One eyepiece of a microscope must rise and sink at least 2.5 mm from its middle position when the user turns a ring by finger. The ring runs on a fixed tube; heights are from that tube's foot, where a lid 5.5 mm thick lies below. The tube is 32 mm across up to 12.3 mm, with a greased O-ring at 11 mm for drag. A groove, 25.5 mm across, follows up to 20.9 mm, then an M28 x 1.5 thread to the tube's end at 26.3 mm. The groove's two edges are there to stop the travel. The eyepiece has a 23.16 mm sleeve, 24 mm long, under a 29 mm flange, which rests at 35.5 mm in the middle position; a side screw holds it. The instrument is used indoors, and 3,000 are made a year.

Fingers need a good grip on a slim part, so the lower band is 38 mm across with 125 fine hobbed serrations. The ring is turned from aluminium 6061-T6 and anodised black.

Inside, a 32.1 mm skirt from 7 to 15.5 mm slides over the tube and still covers the O-ring when raised. The M28 thread runs from 15.5 to 29.5 mm, so the tube's whole thread stays engaged at both ends of the travel.

The thread's lower shoulder meets the groove's bottom edge after 3.2 mm down. An M2 hole at 16.7 mm takes a screw whose tip enters the groove and meets its top edge after 3.2 mm up.

Above, a 23.23 mm bore takes the eyepiece, with an M2 hole at 32.5 mm for its side screw. The bore's lower shoulder at 31 mm stays 1.5 mm clear of the tube's end when the ring is fully down.

The model, in CadQuery:

```python
"""Dioptre ring."""

from math import radians, tan
import cadquery as cq

TUBE_D = 32
TUBE_SEAM = 29
TUBE_L = 35.5
LOCK_Z = 32.5
LOCK_M = 2
DIOPTRE_D = 38
DIOPTRE_LOW = 7
DIOPTRE_M = 28
DIOPTRE_PITCH = 1.5
DIOPTRE_STOP = 16.7
DIOPTRE_PIN = 2
DIOPTRE_THREAD = (15.5, 29.5)
DIOPTRE_SHOULDER = 31
OCULAR_FIT = 23.2


def slope(length, angle):
    return length * tan(radians(angle))


def tooth_gap(module):
    """The gap between two straight teeth that point along x."""
    root, tip = (radians(45) * module + slope(h * module, 20) for h in (-1.25, 1))
    return [(-1.25 * module, -root), (module, -tip), (module, tip), (-1.25 * module, root)]


DIOPTRE_GRIP, GRIP_MODULE, GRIP_TEETH = 21, 0.3, 125  # top of the serrated band, and its serrations

low, high = DIOPTRE_THREAD

# half the section of the ring, in rows of (diameter, z)
rows = [
    # serrated band
    (DIOPTRE_D - 2, DIOPTRE_LOW),
    (DIOPTRE_D, DIOPTRE_LOW + 1),
    (DIOPTRE_D, DIOPTRE_GRIP - 1.5),
    (DIOPTRE_D - 3, DIOPTRE_GRIP),
    # plain band
    (DIOPTRE_D - 3.5, DIOPTRE_GRIP),
    (DIOPTRE_D - 3.5, TUBE_SEAM - 1),
    (DIOPTRE_D - 5.5, TUBE_SEAM),
    # tube band
    (TUBE_D - 0.6, TUBE_SEAM),
    (TUBE_D - 0.6, TUBE_L - 0.3),
    (TUBE_D - 1.2, TUBE_L),
    # bore, from the top down
    (OCULAR_FIT + 0.03, TUBE_L),
    (OCULAR_FIT + 0.03, DIOPTRE_SHOULDER),
    (DIOPTRE_M - DIOPTRE_PITCH, DIOPTRE_SHOULDER),
    (DIOPTRE_M - DIOPTRE_PITCH, high),
    (DIOPTRE_M, high),
    (DIOPTRE_M, low),
    (TUBE_D + 0.1, low),
    (TUBE_D + 0.1, DIOPTRE_LOW + 0.3),
    (TUBE_D + 0.7, DIOPTRE_LOW),
]
ring = (
    cq.Workplane("XZ")
    .polyline([(d / 2, z) for d, z in rows])
    .close()
    .revolve(360, (0, 0, 0), (0, 1, 0))
)

# serrations
gap = (
    cq.Workplane("XY", origin=(0, 0, DIOPTRE_LOW))
    .polyline(tooth_gap(GRIP_MODULE))
    .close()
    .extrude(DIOPTRE_GRIP - DIOPTRE_LOW)
    .val()
)
gaps = (
    cq.Workplane("XY")
    .polarArray(GRIP_MODULE * GRIP_TEETH / 2, 180 / GRIP_TEETH, 360, GRIP_TEETH)
    .eachpoint(lambda loc: gap.moved(loc), useLocalCoordinates=True)
)
ring = ring.cut(gaps)

# threaded holes through the wall, for the lock screw at -y and the dioptre pin at +y
lock_hole = (
    cq.Workplane("XZ", origin=(0, 0, LOCK_Z))
    .circle(LOCK_M / 2)
    .extrude(TUBE_D / 2 + 0.5)
)
dioptre_hole = (
    cq.Workplane("XZ", origin=(0, 0, DIOPTRE_STOP))
    .circle(DIOPTRE_PIN / 2)
    .extrude(-(DIOPTRE_D / 2 + 0.5))
)

result = ring.cut(lock_hole).cut(dioptre_hole)
```
